A 14 mm cable bundle climbs beside the moving upright of a studio camera lift and needs something to be tied to, so that it follows the lift without rubbing. The upright has a 40 mm wide rib standing 20 mm proud of its flange, with M4 threads in the rib's flat side, 6.5 mm from the flange and 40, 195 and 350 mm above the upright's foot. The bundle passes about 42 mm from the flange at 315 mm height, someone may snag it with 50 N, and at the normal setting an arm begins at 465 mm, which the piece must not reach. Ties are 4.8 mm wide; 120 a year, indoors.

A flat plate is enough, because the rib's side already faces the right way. I cut it by laser from 3 mm 6061-T6, with no bends. Its edges are then deburred, because the ties bear on them, and it is anodised black.

It is 63 mm wide and 462 mm tall, so it ends 3 mm below the arm. Three 4.5 mm holes match the threads in the rib. It starts 1 mm off the flange, so it seats on the rib only.

At 315 mm height two 8 mm holes, 27 mm apart, straddle the bundle and let a tie pass round it. Eight more at 17.5 mm pitch lower down give other places to tie.

A 50 N snag at the outer tie hole that pulls the plate off the rib acts 49.5 mm beyond the screws: 2.5 N m. If only a 50 mm strip of plate round one screw resisted, less the 4.5 mm hole, it would see 2,475 / 68 = 36 MPa, far below the yield of 6061-T6, about 240 MPa. The lower outer corner is cut off at a slant and all corners are rounded.

The part in CadQuery (millimetres):

```python
"""Cable fin. The perforated plate that the cable bundle is tied to.

The upright's flange ends at x = 63 and its foot lies at z = 0; the face at y = 0 seats on the rib.
The heights among the sizes count from the floor, with the upright's foot at UPRIGHT_Z.
"""

import cadquery as cq

M4_CLEAR = 4.5
UPRIGHT_Z = 785
FIN_X, FIN_TOP, FIN_T, FIN_BEVEL, FIN_SCREW_X, FIN_SCREW_Z = (64, 127), 1247, 3, (76, 841), 69.5, (825, 980, 1135)
FIN_HOLES, FIN_ANCHORS = (114, 850, 17.5, 8, 8), [(92, 1100), (119, 1100)]  # x, first, pitch, count, diameter

x, first, pitch, count, d = FIN_HOLES
tie_points = [(x, first + k * pitch - UPRIGHT_Z) for k in range(count)] + [(a, z - UPRIGHT_Z) for a, z in FIN_ANCHORS]
screw_points = [(FIN_SCREW_X, z - UPRIGHT_Z) for z in FIN_SCREW_Z]

fin = (
    cq.Workplane("XZ")
    .polyline([
        (FIN_X[0], 0),
        (FIN_BEVEL[0], 0),
        (FIN_X[1], FIN_BEVEL[1] - UPRIGHT_Z),
        (FIN_X[1], FIN_TOP - UPRIGHT_Z),
        (FIN_X[0], FIN_TOP - UPRIGHT_Z),
    ])
    .close()
    .extrude(FIN_T)
)

# the two ends of the bevel, then the square corners
fin = fin.edges("|Y and (not (<X or >Z))").fillet(4)
fin = fin.edges("|Y and (<X or >Z)").fillet(2)

fin = fin.cut(cq.Workplane("XZ").pushPoints(tie_points).circle(d / 2).extrude(FIN_T))
fin = fin.cut(cq.Workplane("XZ").pushPoints(screw_points).circle(M4_CLEAR / 2).extrude(FIN_T))

result = fin
```
